A cupboard door 430 mm high has a frame round a loose panel, and this is the member across its top or bottom; with two in each of three doors, 36,000 are needed a year. Measured from the door's centre, the upright stiles' inner edges are 123 mm to each side; they are 18 mm thick with a groove 6 mm wide and 18 mm deep at mid-thickness. The panel's ends reach 177 mm up and down, with tongues 5.5 mm thick that must stay loose as the panel swells sideways indoors. In misuse, 270 N hangs on the door's free edge, which puts about 17 N·m on each corner of the frame.

Cutting this piece from the same grooved section as the stiles saves a set-up, so it is pine, 55 x 18 mm, with a 6 x 18 mm groove along its inner edge. That groove starts 160 mm from the door's centre, so the panel enters 17 mm and keeps 1 mm of room at its end.

The stiles' grooves also take the joint. Each end has a stub tenon 5.8 mm thick and 17.5 mm long, which leaves room for glue, so the overall length is 281 mm. The panel groove runs out through the tenon, which is therefore 37 mm wide.

Glued on both cheeks, a corner sees about 1.9 MPa at its edge under 17 N·m. That is high for glue across the grain, so this load has to be tested.

The section is profiled in long lengths, and the tenon cheeks are then routed.

The part in FreeCAD (millimetres):

```python
"""Door rail, drawn on end: its length runs along z.

The origin is at the middle of its front face; the door's centre lies 187.5 mm from there toward -x.
"""

import FreeCAD as App
import Part
from FreeCAD import Vector

WIDTH = 1320
OVERHANG = 20
T, EASE = 18, 1.5  # thickness of the door's frame; radius of its long edges
CASE_W = WIDTH - 2 * OVERHANG
UPRIGHT = 50
GAP = 2
RAIL_L = CASE_W - 2 * UPRIGHT
DOOR_OPENING_W = (RAIL_L - 2 * UPRIGHT) / 3
DOOR_W = DOOR_OPENING_W - 2 * GAP
STILE = 55
GROOVE_W, GROOVE_D, TENON_T, TENON_L = 6, 18, 5.8, 17.5
DOOR_RAIL_L = DOOR_W - 2 * STILE


def stile_blank(length):
    """A length of the door frame's section, with the panel's groove toward -x."""
    groove = Part.makeBox(
        GROOVE_D, GROOVE_W, length, Vector(-STILE / 2, (T - GROOVE_W) / 2, -length / 2)
    )
    blank = Part.makeBox(STILE, T, length, Vector(-STILE / 2, 0, -length / 2))
    long_edges = [e for e in blank.Edges if abs(e.tangentAt(e.FirstParameter).z) > 0.99]
    return blank.makeFillet(EASE, long_edges).cut(groove)


# cheeks of the two stub tenons
cheeks = [
    Part.makeBox(STILE, T, TENON_L, Vector(-STILE / 2, y, z))
    for y in ((T + TENON_T) / 2, (T - TENON_T) / 2 - T)
    for z in (DOOR_RAIL_L / 2, -DOOR_RAIL_L / 2 - TENON_L)
]

result = stile_blank(DOOR_RAIL_L + 2 * TENON_L).cut(cheeks).removeSplitter()
Part.show(result)
```
